- Floor of a feeding robot's cabinet: it keeps spilt pellets off the wiring below and lets cables up through it.
- x from the robot's middle, y back from its nose, z up from the two rails it stands on.
- Rails: 30 wide, with slots for M5 at x ±240. Wiring under the floor rises to z 50 and stays ahead of y 760.
- Posts, 30 square, at x ±225 to ±255, y 586 to 616 and 750 to 780. Rear cover at y 780.
- A lift carriage passes in front with its rear face at y 363; leave 25 for fingers.
- The portion bin's lowest point comes down to z 71.
- A cable tray is screwed on at (30, 415) and (190, 415), M4.
- Thirteen cables rise round (120, 734), and the radio's at (−60, 700).
- Load: 20 N of feed and cables. Ten a year.

Wiring below and the bin above leave the floor between z 50 and 71. I put its top at 68 and bend it from 2 mm aluminium, with legs and inward feet that stand on the rails.

The front part is 508 mm wide and runs from y 392, 29 mm behind the carriage, to 584, just ahead of the posts. Behind that it narrows to 444 mm and passes between the posts with 3 mm each side. This rear part hangs free, so its end is turned down 25 mm to stiffen it across. With 20 N at the end it sags a few millimetres, which doesn't matter here.

Each foot screw has a 10 mm hole above it for screw and driver. A round-ended slot of 170 × 52 mm takes the cables, plugs included, and a 26 mm hole the radio's. Pressed-in nuts hold the cable tray, since nobody can reach under the floor later. The shelf is powder coated white.

The model, in build123d:

```python
"""Shelf."""

from build123d import *

CLEAR = {3: 3.4, 4: 4.5, 5: 5.5, 6: 6.6, 8: 9}  # ISO 273 medium
CLINCH_HOLE = {3: 4.2, 4: 5.4, 5: 6.4}
DECK = 268
BAR = 30
FRAME_X = 240
FRAME_OUT, FRAME_IN = FRAME_X + BAR / 2, FRAME_X - BAR / 2
FRAME_Y0 = 586
POST_Z = DECK + BAR
SHELF_Y, SHELF_Z, SHELF_T, SHELF_FOOT = (392, FRAME_Y0 - 2, 776), 366, 2, 30  # ISO 13854: its front edge stands over 25 behind the carriage
SHELF_HOLE_X, SHELF_HOLE_Y = FRAME_X, (440, 550)
SHELF_WAY, SHELF_WAY_SIZE, RADIO_WAY, RADIO_WAY_D = (120, 734), (170, 52), (-60, 700), 26
LEAD_TRAY_HOLES = ((30, 415), (190, 415))
ADD = Mode.ADD
CUT = Mode.SUBTRACT
CENTRE = [(0, 0)]


def across(axis, at):
    """The sketch plane square to an axis: (y, z) across X, (x, z) across Y, (x, y) across Z."""
    return {"X": Plane.YZ.offset(at), "Y": Plane.XZ.offset(-at), "Z": Plane.XY.offset(at)}[axis]


def point(axis, spot, at):
    return across(axis, at).from_local_coords(tuple(spot))


def push(sketch, axis, span, mode=ADD):
    extrude(sketch.sketch, amount=span[1] - span[0], dir=point(axis, (0, 0), 1), mode=mode)


def rod(d, span, spots=CENTRE, axis="Z", mode=ADD):
    with BuildSketch(across(axis, span[0])) as sketch, Locations(*spots):
        Circle(d / 2)
    push(sketch, axis, span, mode)


def holes(d, span, spots=CENTRE, axis="Z"):
    rod(d, span, spots, axis, CUT)


def pad(size, span, spots=CENTRE, axis="Z", r=0, mode=ADD):
    with BuildSketch(across(axis, span[0])) as sketch, Locations(*spots):
        if 2 * r >= min(size):
            SlotOverall(max(size), min(size), rotation=90 * (size[1] > size[0]))
        elif r:
            RectangleRounded(*size, r)
        else:
            Rectangle(*size)
    push(sketch, axis, span, mode)


def outline(points):
    """A polygon whose points are (u, v), or (u, v, radius) where the corner is round."""
    with BuildSketch() as sketch:
        Polygon(*(p[:2] for p in points), align=None)
        for u, v, radius in (p for p in points if len(p) == 3):
            fillet(sketch.vertices().sort_by_distance((u, v, 0))[0], radius)
    return sketch.sketch


def prism(points, span, axis="Z", mode=ADD):
    extrude(across(axis, span[0]) * outline(points), amount=span[1] - span[0], dir=point(axis, (0, 0), 1), mode=mode)


def folded(line, t, r, span, axis):
    """Bent sheet: line is one face, the metal lies to its left, r is the inner radius or one for each bend."""
    points = [Vector(p) for p in line]
    ways = [(b - a).normalized() for a, b in zip(points, points[1:])]
    lefts = [Vector(-w.Y, w.X) for w in ways]
    near, far = [line[0]], [tuple(points[0] + lefts[0] * t)[:2]]
    for k, p in enumerate(points[1:-1]):
        inner = r[k] if isinstance(r, tuple) else r
        leftward = ways[k].cross(ways[k + 1]).Z > 0
        q = p + (lefts[k] + lefts[k + 1]) * (t / (1 + lefts[k].dot(lefts[k + 1])))
        near.append((p.X, p.Y, inner + t * leftward))
        far.append((q.X, q.Y, inner + t * (not leftward)))
    prism([*near, line[-1], tuple(points[-1] + lefts[-1] * t)[:2], *far[::-1]], span, axis)


x, tail, top = FRAME_OUT - 1, FRAME_IN - 3, SHELF_Z - POST_Z
with BuildPart() as shelf:
    folded([(SHELF_FOOT - x, 0), (-x, 0), (-x, top), (x, top), (x, 0), (x - SHELF_FOOT, 0)][::-1], SHELF_T, SHELF_T, SHELF_Y[:2], "Y")
    folded([(SHELF_Y[2], top - 25), (SHELF_Y[2], top), (SHELF_Y[1], top)], SHELF_T, SHELF_T, (-tail, tail), "X")
    spots = [(side * SHELF_HOLE_X, y) for side in (-1, 1) for y in SHELF_HOLE_Y]
    holes(CLEAR[5], (0, SHELF_T), spots)
    holes(10, (top - SHELF_T, top), spots)  # for the screw and its driver
    pad(SHELF_WAY_SIZE, (top - SHELF_T, top), [SHELF_WAY], r=SHELF_WAY_SIZE[1] / 2, mode=CUT)
    holes(RADIO_WAY_D, (top - SHELF_T, top), [RADIO_WAY])
    holes(CLINCH_HOLE[4], (top - SHELF_T, top), LEAD_TRAY_HOLES)

result = shelf.part
```
